200,000 gear wheels a year are needed for the first reduction of a servo. Each turns at up to 2,860 rpm in grease and carries only 0.029 N m at stall.

Measured from the case's deck at z 0, a 10-tooth brass pinion on the motor meshes with it at 9.0 centres, with full teeth from z −0.65 to 1.15; module 0.3, 20 degrees, shift +0.4. Another wheel passes overhead at z 1.6, and gears can rise by 0.25.

The wheel is carried by a hardened steel stub, 3.06 across over cut-down teeth, from z 0.15 to a shoulder at z 1.15. It has to be fixed there for good, without a separate fastener. Cost matters more than strength here.

The force on the teeth is 0.029 / 0.0075 = 3.9 N, so a thin flat wheel is enough and the cheapest blank wins. It is blanked and pierced from 0.8 strip in a compound die, with no bar to turn or part off. C45 is strong enough and still soft enough for a hardened stub to bite into.

The pierced hole is reamed to 3.0. The stub's teeth then dig in by 0.06 on the diameter like a straight knurl, which a rougher hole would not do reliably. The teeth are hobbed on that hole, so they run true to it.

Centres of 9.0 with a 10-tooth mate give 50 teeth, shifted −0.4, and a tip circle of 15.36. Pressed up to the shoulder, the wheel lies from z 0.35 to 1.15, 0.45 under its neighbour. One end of the hole is chamfered to start the stub.

The part in CadQuery (millimetres):

```python
"""First wheel. Here z 0 is its underside, 0.35 above the deck; the chamfered end of its hole is on top, toward the stub's shoulder."""

import math
import cadquery as cq

MESH_1 = (0.3, 10, 50, 0.4)  # motor to gear 1; 0.3 is the finest hob
PRESSURE_ANGLE, BACKLASH = 20, 0.02  # backlash: taken off each tooth


def wheel_of(mesh):
    return mesh[0], mesh[2], -mesh[3]


def tip_d(module, teeth, shift):
    return module * (teeth + 2 + 2 * shift)


def root_d(module, teeth, shift):
    return module * (teeth - 2.5 + 2 * shift)


WHEEL_1_T = 0.8
SPIGOT_1_D = 3
KEY_CHAMFER = 0.1


def teeth_outline(module, teeth, shift, angle=PRESSURE_ANGLE, thinner=BACKLASH):
    """Involute spur teeth, one of them centred on +x."""
    pressure = math.radians(angle)
    pitch_r, root_r = module * teeth / 2, root_d(module, teeth, shift) / 2
    base_r, tip_r = pitch_r * math.cos(pressure), tip_d(module, teeth, shift) / 2
    thickness = module * (math.pi / 2 + 2 * shift * math.tan(pressure)) - thinner

    def half_angle(r):
        roll = math.acos(min(base_r / r, 1))
        return thickness / (2 * pitch_r) + math.tan(pressure) - pressure - math.tan(roll) + roll

    def point(r, turn):
        return r * math.cos(turn), r * math.sin(turn)

    foot_r, step = max(base_r, root_r), 2 * math.pi / teeth
    middle_r = (foot_r + tip_r) / 2
    foot, middle, tip = half_angle(foot_r), half_angle(middle_r), half_angle(tip_r)

    outline = cq.Workplane("XY").moveTo(*point(root_r, -foot))
    for k in range(teeth):
        turn = k * step
        if foot_r > root_r:
            outline = outline.lineTo(*point(foot_r, turn - foot))
        outline = (
            outline
            .threePointArc(point(middle_r, turn - middle), point(tip_r, turn - tip))
            .threePointArc(point(tip_r, turn), point(tip_r, turn + tip))
            .threePointArc(point(middle_r, turn + middle), point(foot_r, turn + foot))
        )
        if foot_r > root_r:
            outline = outline.lineTo(*point(root_r, turn + foot))
        outline = outline.threePointArc(
            point(root_r, turn + step / 2), point(root_r, turn + step - foot)
        )
    return outline.close()


wheel = wheel_of(MESH_1)
thickness = WHEEL_1_T
spigot_d = SPIGOT_1_D

result = (
    teeth_outline(*wheel)
    .extrude(thickness)
    .faces(">Z")
    .workplane(origin=(0, 0, thickness))
    .cskHole(spigot_d, spigot_d + 2 * KEY_CHAMFER, 90)
)
```
